- Sits under the brake screw of a tape hub, passes the screw's push to a coil spring and hides that spring from view and board dust.
- Datum: the spring's seat on a friction ring, 18.4 mm across; z outward.
- Spring: 12.5 mm outside, 13 mm long when free, 60 N at 7.2 mm.
- Hub: it turns round the cap. Its well is 20 mm across and ends at z = 7.0.
- Fixed axle: its end face at z = 7.2 must stop the cap at the tightest setting.
- Screw: M5, pan head 9.5 mm across.
- Travel: 5.6 mm outward from that stop to the loosest setting.
- Visible, red, 100,000 a year.

The cap must cover the spring over 5.6 mm of travel without touching the hub or the friction ring. A cup does this. Its skirt is 19 mm across at the rim, 0.5 mm clear of the well all round, and the whole cup is 7.5 mm high below its crown. At the tightest setting the rim stays 1.2 mm off the ring. At the loosest it still reaches 0.2 mm into the well.

Top and skirt are 1.5 mm thick, in red ABS. The top's underside presses the spring and lands on the axle's end as the stop. A low cone, 1.2 mm high, raises the seat to the width of the screw head and thickens the top where the 60 N enters. The hole is 5.4 mm, so the screw turns freely in it.

The mould parts at the skirt's rim, with no undercut. The gate is on that rim too, where the well hides its mark.

The part in CadQuery (millimetres):

```python
"""Cap. The origin is on the crown, at the foot of the cone, with z outward; at the tightest setting it stands at the brief's z = 8.7."""

from math import radians, tan
import cadquery as cq

DRAFT = 0.6
SLOPE = tan(radians(DRAFT))
ROOT_R = 0.7
SCREW_CLEARANCE = 0.4
BRAKE_SCREW = (5, 16, 9.5, 3.7, 0.6)
CAP_D = 19
CAP_CONE_D = 14
CAP_SEAT_H = 1.2
CAP_H, CAP_WALL = 7.5, 1.5


def turned(points):
    """A solid of revolution about z from points (radius, z)."""
    return cq.Workplane("XZ").polyline(points).close().revolve(360, (0, 0, 0), (0, 1, 0))


def taper_pin(d, start, end):
    """A round post or core pin along z that narrows by the draft from start to end."""
    return turned([(0, start), (d / 2, start), (d / 2 - SLOPE * abs(end - start), end), (0, end)])


inside = CAP_D / 2 - CAP_WALL
seat = turned([(0, 0), (CAP_CONE_D / 2, 0), (BRAKE_SCREW[2] / 2, CAP_SEAT_H), (0, CAP_SEAT_H)])
pocket = (
    turned([(0, -CAP_H), (inside, -CAP_H), (inside - CAP_H * SLOPE, -CAP_WALL), (0, -CAP_WALL)])
    .faces(">Z").edges().fillet(ROOT_R)
)

cap = (
    taper_pin(CAP_D, -CAP_H, 0)
    .faces(">Z").edges().fillet(1.2)
    .union(seat)
    .cut(pocket)
    .faces(">Z").workplane(origin=(0, 0, 0))
    .hole(BRAKE_SCREW[0] + SCREW_CLEARANCE)
)

result = cap
```
